- We need the lid of a dispensing pump's case. It joins the two side panels and holds the top of the rear panel.
- Datums: the lid's top face, the centre plane and the rear face of the pump head.
- The side panels are 1.5 mm 5052 sheet, with inner faces 41 mm from the centre plane.
- A ledge on the head carries the front edge. It reaches 4 mm back and its top lies 1.6 mm down. Its first 2 mm are a gutter for drips.
- The rear panel's inner face is 124 mm back. Two M3 screws, 22 mm either side of centre and 9 mm down, need threads here.
- An inner drip roof lies 15.5 mm down. The finished case slides over it from behind.
- Hands press on the lid with up to 30 N.
- Liquid drips on it and it is wiped with 70 % ethanol; IP31.
- Yearly need: 300, without tooling.

The lid takes the drips, so its face has no vents or screw holes. It is 1.5 mm 5052, laser-cut and folded, which needs no special die.

- **Front edge:** left flat, because a fold there would hit the head's ledge. It stops 0.3 mm short of the head, so what enters the seam falls into the gutter.
- **Side tabs:** four, 11 mm wide, spot-welded to the side panels. They sit near the case's open ends, where electrodes can reach. The front pair's reliefs start 4.3 mm back, just behind the ledge.
- **Rear tabs:** two, with 4.2 mm holes for M3 clinch nuts.
- **Depth:** every tab ends 15 mm down, so the case slides over the inner roof with 0.5 mm to spare.
- **Reliefs:** 1.2 mm wide, too narrow for IP3X's 2.5 mm probe. Water can still pass them, so the inner roof below is needed.

The cover is anodised with the welded case, before the steel nuts are pressed in.

CAD program (FreeCAD, mm):

```python
"""Top cover. The head's rear face is at y = 48.5, and the lid's top face at z = 0, underneath."""

import math

import FreeCAD as App
import Part
from FreeCAD import Vector

WIDTH = 85
LENGTH = 174
SIDE = WIDTH / 2
HEAD_BACK = 48.5
SHEET, BEND_R = 1.5, 1.5
FOLD = SHEET + BEND_R
INNER, CASE_BACK = SIDE - SHEET, LENGTH - SHEET
TAB_W, TAB_YS, TAB_XS, TAB_RELIEF = 11, (59.5, 160.5), (-22, 22), 1.2
FLANGE_H = 15
FLANGE_HOLE_H = 9
CLINCH_D = 4.2
BOTH = (-1, 1)
RIGHT = Vector(1, 0, 0)
UP = Vector(0, 0, 1)


def span(xs, ys):
    """A rectangle of sheet between two pairs of limits."""
    return Part.makeBox(abs(xs[1] - xs[0]), abs(ys[1] - ys[0]), SHEET, Vector(min(xs), min(ys), 0))


def placed(shape, root, heading):
    """A copy of a shape, moved to a flange's root and turned to its heading."""
    place = App.Placement(Vector(root[0], root[1], 0), App.Rotation(UP, heading))
    return shape.transformed(place.toMatrix())


def flange(width, height):
    """A flange folded up from a sheet that ends at x = 0."""
    y = -width / 2

    def bend(r):
        """The middle of the bend at radius r."""
        return Vector(r * math.sin(math.pi / 4), y, FOLD - r * math.cos(math.pi / 4))

    sheet_bottom, sheet_top = Vector(0, y, 0), Vector(0, y, SHEET)
    outer_low, outer_high = Vector(FOLD, y, FOLD), Vector(FOLD, y, height)
    inner_low, inner_high = Vector(BEND_R, y, FOLD), Vector(BEND_R, y, height)
    profile = Part.Wire([
        Part.Arc(sheet_bottom, bend(FOLD), outer_low).toShape(),
        Part.makeLine(outer_low, outer_high),
        Part.makeLine(outer_high, inner_high),
        Part.makeLine(inner_high, inner_low),
        Part.Arc(inner_low, bend(BEND_R), sheet_top).toShape(),
        Part.makeLine(sheet_top, sheet_bottom),
    ])
    return Part.Face(profile).extrude(Vector(0, width, 0))


def folded(flat, flanges):
    """A flat with flanges: root, heading, width, height, and holes as (place along it, diameter)."""
    folds = []
    for root, heading, width, height, holes in flanges:
        fold = flange(width, height)
        for along, d in holes:
            fold = fold.cut(Part.makeCylinder(d / 2, SHEET, Vector(BEND_R, along, FLANGE_HOLE_H), RIGHT))
        folds.append(placed(fold, root, heading))
    return flat.multiFuse(folds).removeSplitter()


def notched(start, flanges, half=INNER, end=CASE_BACK):
    """A flat across the case, notched and relieved for its flanges."""
    flat = span((-half, half), (start, end))
    for root, heading, width, *_ in flanges:
        notches = [span((0, 2 * FOLD), (-width / 2 - TAB_RELIEF, width / 2 + TAB_RELIEF))]
        for s in BOTH:
            notches.append(span((-0.5, FOLD), (s * width / 2, s * (width / 2 + TAB_RELIEF))))
        for notch in notches:
            flat = flat.cut(placed(notch, root, heading))
    return flat, flanges


def top_cover_layout():
    """Upside down, as it is folded."""
    tabs = [((s * (INNER - FOLD), y), 90 - s * 90, TAB_W, FLANGE_H, []) for s in BOTH for y in TAB_YS]
    return notched(HEAD_BACK + 0.3, tabs + [((x, CASE_BACK - FOLD), 90, TAB_W, FLANGE_H, [(0, CLINCH_D)]) for x in TAB_XS])


result = folded(*top_cover_layout())
Part.show(result)
```
